Each drive motor of a small robot is held at its outer end by the hull's side wall. Its inner end needs a support too, made of two of these parts side by side. When a wheel hits a bump, the motor's inner end presses down on the pair with about 70 N.

From the motor's axis: the steel ring round the motor is 37 mm in diameter. Two upright ribs, 2 mm thick, have their facing sides 21 mm to the left and right. Each has a slot from 7 mm below to 7 mm above the axis, wide enough for the pair at 2 mm each. The floor's underside is 19 mm above the axis, and a removable cover lies 23 mm below. The motor goes in endwise, after the ribs are glued. We need four a year.

Thirty-five newtons on each piece, and slots made for 2 mm sheet, lead to laser-cut plywood.

The hole is 37.2 mm, so the motor slides through endwise with 0.1 mm of clearance all round and still finds support at once. It leaves 2.4 mm of wood at each side and 4.4 mm underneath, where the load presses.

Above the motor only 0.4 mm would remain below the floor, a sliver that would break. I cut an 18 mm gap there instead. The two arms still reach over the ring, since the gap is half its width, so the motor cannot jump upward.

The tabs are 14 mm high and go right through both ribs. Each carries 17.5 N over 28 mm², about 0.6 MPa. The 4.4 mm strip under the motor works much harder. With the 35 N spread over the ring's width, it bends between the ribs with 17.5 × (21 − 9.25) = 206 N mm; over 2 × 4.4² / 6 = 6.5 mm³ that makes 32 MPa. Birch plywood bears about 45 MPa along its face grain and less across it, so the face grain must run from rib to rib. Then the cover below need carry nothing and can come off. The margin is slim, so hang 10 kg from a 37 mm bar in the first glued pair before a motor goes in.

CAD program (CadQuery, mm):

```python
"""Motor saddle: x runs across the motor, y up from the ground; the motor's axis is at x = 0, y = 85."""

import cadquery as cq

PLY = 2
PLAY = 0.2
BAY_Z = 60
FLOOR_Z = 104
ON_COVER = BAY_Z + PLY
WHEEL_D = 170
AXLE_Z = WHEEL_D / 2
RIB_X = 21
RIB_TAB_Z = (78, 92)
MOTOR_D = 36
FLUX_RING_D = 37


def patch(u0, u1, v0, v1):
    """A rectangle from edge to edge, one ply thick."""
    return (
        cq.Workplane("XY")
        .moveTo((u0 + u1) / 2, (v0 + v1) / 2)
        .rect(abs(u1 - u0), abs(v1 - v0))
        .extrude(PLY)
    )


saddle = (
    patch(-RIB_X, RIB_X, ON_COVER, FLOOR_Z)
    .union(patch(-RIB_X - PLY, RIB_X + PLY, *RIB_TAB_Z))
    .moveTo(0, AXLE_Z)
    .circle((FLUX_RING_D + PLAY) / 2)
    .cutBlind(PLY)
    .cut(patch(-MOTOR_D / 4, MOTOR_D / 4, AXLE_Z, FLOOR_Z))
)

result = saddle
```
